On the right of a printing head, a cooling fan stands 6.5 mm out of the side plate and leaves a sharp corner where users grip. Your part covers the space in front of it. Datum: nozzle axis and guide-rod height, (y, z) in mm. The fan is 40 square and 10 thick, centred at (−35, 47), leaning back 12° so that it faces forward and slightly up. A bar lies across its front, over the lowest 8 mm and 6 mm deep, and stands out as far as the fan. The 3 mm side plate has one M3 thread at (−46.2, 49.4), for a 6 mm socket-head screw. The plate's edge runs up at y −56, then curves at R46 into a top at z 80; don't stand out past it. Warm air, under 60 °C. Make 600 a year.

A small filler piece of odd shape, 600 a year and hardly loaded: I print it in ABS, lying on the flat side that meets the plate, so it needs no mould.

Its thickness is 6.5 mm, the same as the fan's overhang, so the two end level up to where the guard thins. The back follows the fan and steps round the bar with 0.2 mm of gap. The front follows the side plate's curve, 0.5 mm inside it, so a small error doesn't show as an overhang.

Since hands close round it, the outer front edge is rounded at R3. From 17 mm above the fan's middle it thins in a curve to 3.5 mm at the fan's top (`GUARD_CROWN`), which is the R3 of the fan's own corner. A longer curve, from 5 mm above the middle to 2 mm, would be too much: over those 15 mm the fan's sharp edge would stand bare again, by up to 3.2 mm, and close to the top the guard's R3 would be cut away too.

One screw is enough, because the bar and the fan's face keep the guard from turning. The head sinks into a 6 mm counterbore. Under it 3.2 mm of plastic remains, so 2.8 mm of the screw engages the 3 mm plate without coming through.

The model, in FreeCAD:

```python
"""Fan guard."""

import math

import FreeCAD as App
import Part
from FreeCAD import Vector

CLEAR = {2: 2.4, 2.5: 2.9, 3: 3.4, 4: 4.5, 5: 5.5}  # clearance holes
NOSE_Y = -56
NOSE_R = 46
HEAD_TOP = 80
HEAD_BACK = 107
LUG = (-51, 9)
GUARD_T, GUARD_R, GUARD_SEAT = 6.5, 3, 3.2
GUARD_SCREW, GUARD_CROWN = (0, 11.5), (17, 3.5)  # up the fan and out of it; where it begins to thin, and to what
FAN_AT = (-35, 47)
FAN_TILT = 12
FAN = 40
X = Vector(1, 0, 0)

HEAD_FAN = App.Placement(Vector(0, *FAN_AT), App.Rotation(X, 90 - FAN_TILT))  # its z looks forward and up
NOSE_BAR = (-FAN / 2, -12, 5, 11)  # up the fan from and to, out of it from and to


def on_fan(up, out, x=0):
    return HEAD_FAN.multVec(Vector(x, up, out))


def arch(inset=0.0):
    """The head's side: an upright front that curves into a flat top."""
    front, top, r = NOSE_Y + inset, HEAD_TOP - inset, NOSE_R - inset
    k = r * (1 - math.sqrt(0.5))
    start = Vector(0, front, top - r)
    end = Vector(0, front + r, top)
    curve = Part.Arc(start, Vector(0, front + k, top - k), end).toShape()
    rest = Part.makePolygon([end, Vector(0, HEAD_BACK, top), Vector(0, HEAD_BACK, LUG[1]), Vector(0, front, LUG[1]), start])
    return Part.Face(Part.Wire([curve] + rest.Edges))


def fan_guard(i):
    """Fairs the fan's front where it stands out of the right (1) or left (-1) cheek, and follows the cheek's arch."""
    (low, bar, near_side, far_side), outline, gap = NOSE_BAR, arch(0.5), 0.2

    # the corner at the fan's top is rounded
    r = 1.5
    k = r * (1 - math.sqrt(0.5))
    top, back = FAN / 2, near_side + gap
    start, end = on_fan(top - r, back), on_fan(top, back + r)
    corner = Part.Arc(start, on_fan(top - k, back + k), end).toShape()
    sides = Part.makePolygon([
        end,
        on_fan(top, FAN),
        on_fan(low, FAN),
        on_fan(low, far_side + gap),
        on_fan(bar + gap, far_side + gap),
        on_fan(bar + gap, back),
        start,
    ])
    plan = Part.Face(Part.Wire([corner] + sides.Edges)).common(outline)
    part = plan.Faces[0].extrude(X * (i * GUARD_T))

    rim = [e for e in part.Edges if abs(e.CenterOfMass.x - i * GUARD_T) < 1e-4]
    curve = max((e for e in rim if isinstance(e.Curve, Part.Circle)), key=lambda e: e.Curve.Radius)
    front = min(rim, key=lambda e: e.CenterOfMass.y)
    part = part.makeFillet(GUARD_R, [curve, front])

    # its top follows the fan's round corner
    r = GUARD_T - GUARD_CROWN[1]
    start = on_fan(GUARD_CROWN[0], -FAN, i * GUARD_T)
    middle = on_fan(GUARD_CROWN[0] + r * math.sqrt(0.5), -FAN, i * (GUARD_CROWN[1] + r * math.sqrt(0.5)))
    end = on_fan(FAN / 2, -FAN, i * GUARD_CROWN[1])
    crown = Part.Arc(start, middle, end).toShape()
    tip = Part.makePolygon([end, on_fan(FAN / 2, -FAN, i * GUARD_T), start])
    waste = Part.Face(Part.Wire([crown] + tip.Edges))
    part = part.cut(waste.extrude(HEAD_FAN.Rotation.multVec(Vector(0, 0, 2 * FAN))))

    hole = Part.makeCylinder(CLEAR[3] / 2, GUARD_T + 2, on_fan(*GUARD_SCREW, -i), X * i)
    seat = Part.makeCylinder(3, GUARD_T, on_fan(*GUARD_SCREW, i * GUARD_SEAT), X * i)
    return part.cut(hole).cut(seat)


result = fan_guard(1)
Part.show(result)
```
